Two cast cheeks on a robot's turret hold the rear eye of a gas spring. Design the pin on which that eye swings.

Measured from the outer cheek's outside face:
- outer cheek, 0 to 42.5 mm; inner cheek, 85.5 to 130 mm; one 25 mm H7 bore runs through both;
- spring eye, 44 to 84 mm, bored 25 mm, with a PTFE bush;
- a radial M8 thread that opens into the bore at 13 mm.

The load is 3 kN across the pin, always from the spring, while the eye swings through some 25 degrees. The pin mustn't protrude from either cheek. Fitters may have room on only one side, and it isn't known which. The robot works in dusty halls; 300 pins are needed a year.

Because the bore runs right through and either side may be the free one, I leave off any head. The pin is a plain cylinder, 24.96 × 126 mm, sunk 2 mm into both cheeks, with 1 mm chamfers to lead it in. Each end has an M10 thread, 15 mm deep, so it can be drawn out from whichever side is open.

Something else must then hold it lengthwise. A groove, 6 mm wide and 20 mm across at its floor, lies 11 mm from the outer end, under the cheek's M8 thread. A dog-point screw stands in it. That is 26.5 mm from the loaded gap, where the bending has its peak.

The screw's 5.5 mm point leaves the pin 0.25 mm of play either way. A pin as long as the cheeks are wide, 130 mm, could therefore stand out of a cheek by that much, and by more if it were turned long or the cheeks cast narrow. That is why I sink both ends by 2 mm. The play leaves 1.75 mm of it at either end. That much is needed, since a cast face can be more than a millimetre out of place.

In the loaded gap the pin sees at most 3,000 × 43/4 = 32 N m, or 21 MPa. I turn it from quenched and tempered 42CrMo4 for the sake of its surface under the bush, not for strength.

The part in CadQuery (millimetres):

```python
"""Pivot pin. The outer cheek's outside face is at z = 0, and the pin reaches inward from z = -2 to z = -128, so the brief's depths are negative here."""

import math
import cadquery as cq

FIT = 0.04  # play of a spigot in its H7 seat
PITCH = 1.5
TAP_DRILL = 8.5
POINT = math.tan(math.radians(31))  # a 118 degree drill's point, per mm of radius

PIN_D = 25
PIN_LENGTH = 126
PIN_SUNK = 2  # from either cheek's outside face to the pin's end: room for its play and for the casting's tolerance
PIN_CHAMFER = 1
PIN_NECK = 20
PIN_GROOVE_WIDE = 6
PIVOT_GROOVE_Z = -13
THREAD_D = 10
THREAD_DEPTH = 15

pin = (
    cq.Workplane("XY", origin=(0, 0, -PIN_SUNK - PIN_LENGTH))
    .circle((PIN_D - FIT) / 2)
    .extrude(PIN_LENGTH)
    .faces("<Z or >Z")
    .edges()
    .chamfer(PIN_CHAMFER)
)

groove = (
    cq.Workplane("XY", origin=(0, 0, PIVOT_GROOVE_Z - PIN_GROOVE_WIDE / 2))
    .circle((PIN_D + 1) / 2)
    .circle(PIN_NECK / 2)
    .extrude(PIN_GROOVE_WIDE)
)

# puller thread
core = TAP_DRILL / 2
drilled_depth = THREAD_DEPTH + 3 * PITCH  # how deep the drill's full diameter goes under a blind thread
puller_thread = (
    cq.Workplane("XZ")
    .polyline([
        (0, -drilled_depth - core * POINT),
        (core, -drilled_depth),
        (core, -THREAD_DEPTH),
        (THREAD_D / 2, -THREAD_DEPTH),
        (THREAD_D / 2, 0),
        (0, 0),
    ])
    .close()
    .revolve(360, (0, 0), (0, 1))
)

result = (
    pin.cut(groove)
    .cut(puller_thread.translate((0, 0, -PIN_SUNK)))
    .cut(puller_thread.mirror("XY").translate((0, 0, -PIN_SUNK - PIN_LENGTH)))
)
```
